- Brings the single 8 mm cable of a robot hand into the palm and takes the strain off 34 thin cores inside.
- The palm is two parallel plates, 16.4 mm apart inside. The fitting stands between them at their edge and may project outward.
- Countersunk M2 × 5 screws come through the plates, which are 2 mm thick, on a line square to the cable: one through the front plate, 3.4 mm to one side of the cable's axis, and two through the back plate, 3.4 mm to either side.
- A bought rubber bush, 8 × 9.5 × 12 mm, goes round the cable where it enters.
- A user may pull the cable with 50 N in any direction.
- Indoor use; 10 a year.

A pull of 50 N must end in the plates and never reach the cores. The rubber bush is bonded to the cable and into a 9.6 mm bore, 12 mm deep. On the sheath the bond sees 50/(π × 8 × 12) = 0.17 MPa. An M2.5 set screw from the back also presses on the bush. Behind it an 8.2 mm hole passes the sheath.

The inner 5 mm of the body fills the whole 16.4 mm between the plates, so the three M2 screws hold it tight against both. The cable runs midway between the plates, so that all three threads end blind: they are 3.6 mm deep for screws that reach in 3 mm, and their tap drills stop 0.5 mm short of the cable's hole. With the cable 1.85 mm nearer the front, its hole would begin 3.0 mm deep at the front thread, which would open into it, and a burr or a longer screw would cut the sheath. Outside, the height drops to 15.6 mm. The body is 11 mm wide, which leaves 0.7 mm beside the bore. A sideways pull presses the bush against that wall, hardest at the mouth: 4 × 50/(9.5 × 12) = 1.8 MPa. As a strip 5 mm wide, held at both edges, the wall sees 1.8 × 5²/(2 × 0.7²) = 46 MPa; 6061-T6 yields at 276 MPa.

It is milled from a 6061-T6 block in four set-ups and anodised black. The four long edges outside have 1 mm chamfers. The rim of the end face is only deburred, as the wall at the bore's lead-in is 0.4 mm.

The model, in CadQuery:

```python
"""Cable fitting. The cable comes in along +x; the inner end stands between the plates.
The screws' line is at x = 0, y points from the front plate to the back plate, and the cable's axis is at y = 0.5, z = 0."""

import cadquery as cq

LEAD_IN = 0.3
PITCH = {1.6: 0.35, 2: 0.4, 2.5: 0.45, 3: 0.5, 6: 1}
EDGE = 1
PALM_PLATE_Y = (-9.7, -7.7)
BACK_PLATE_Y = (8.7, 10.7)
FITTING_Y = 0.5  # midway between the plates, so that the screws' threads end short of the cable's hole
FITTING_SCREW = 3.4
CABLE_D = 8
FITTING_X, FITTING_BACK, SLEEVE_D, SLEEVE_L, SET_SCREW_X = (-17.5, 2.4), 7.9, 9.5, 12, -11  # sheath and rubber sleeve are bonded in, and a set screw grips them


def tapped(depth, d):
    """A blind thread, with its tap drill run on by two pitches."""
    core = (d - PITCH[d]) / 2
    floor = depth + 2 * PITCH[d]
    return (
        cq.Workplane("XY")
        .polyline([(0, 0), (d / 2, 0), (d / 2, depth), (core, depth), (core, floor), (0, floor + 0.6 * core)])
        .close()
        .revolve(360, (0, 0, 0), (0, 1, 0))
    )


front, back, half = PALM_PLATE_Y[1], BACK_PLATE_Y[0], 5.5

inner_end = cq.Workplane("XY", origin=(-2.6, front, -half)).box(
    FITTING_X[1] + 2.6, back - front, 2 * half, centered=False
)
fitting = (
    cq.Workplane("XY", origin=(FITTING_X[0], front, -half))
    .box(FITTING_X[1] - FITTING_X[0], FITTING_BACK - front, 2 * half, centered=False)
    .edges("|X")
    .chamfer(EDGE)
    .union(inner_end)
)

# The cable's hole and the sleeve's bore, with a lead-in
fitting = (
    fitting.faces("<X")
    .workplane(origin=(FITTING_X[0], FITTING_Y, 0))
    .cboreHole(CABLE_D + 0.2, SLEEVE_D + 0.1, SLEEVE_L)
    .faces("<X")
    .edges("%CIRCLE")
    .chamfer(LEAD_IN)
)

# The plates' screws
thread = tapped(3.6, 2)
back_thread = thread.rotate((0, 0, 0), (1, 0, 0), 180)
fitting = (
    fitting.cut(thread.translate((0, front, -FITTING_SCREW)))
    .cut(back_thread.translate((0, back, -FITTING_SCREW)))
    .cut(back_thread.translate((0, back, FITTING_SCREW)))
)

set_screw = (
    cq.Workplane("XZ", origin=(SET_SCREW_X, FITTING_BACK, 0))
    .circle(2.5 / 2)
    .extrude(FITTING_BACK - FITTING_Y)
)

result = fitting.cut(set_screw)
```
